China stands on loose shelves behind glass doors, and the plywood's layers would show at the front edge. We want that edge covered.

The shelf board is 554 mm wide, 384 mm deep and 18 mm thick, with a square front edge. The rear of the cabinet's door frame is 14 mm in front of it, and the shelf must never touch the frame when it is lifted out. The whole shelf is painted white after the cover is on. It carries 22 kg, mostly further back, though dishes are slid in over the front edge. There are six shelves to a cabinet, so 1200 covers a year.

A strip of pine, 10 mm deep, covers the layers and gives the paint a solid edge. It is thick enough to be sanded flush and to take knocks from dishes, and it still leaves 4 mm between the shelf and the door frame.

Length and height are those of the shelf, 554 and 18 mm, so the joint is a plain glued face with no groove or tongue. With 1200 to make each year, a straight sawn strip with no second operation is the simplest piece that works.

The part in FreeCAD (millimetres):

```python
"""Shelf lipping."""

import FreeCAD as App
import Part
from FreeCAD import Vector

BOARD = 18
HUTCH_W = 1740
BAY_W = (HUTCH_W - 4 * BOARD) / 3
SHELF_LIP = 10
SHELF_GAP = 1
SHELF_W = BAY_W - 2 * SHELF_GAP

lipping = Part.makeBox(SHELF_W, SHELF_LIP, BOARD, Vector(-SHELF_W / 2, 0, 0))

result = lipping
Part.show(result)
```
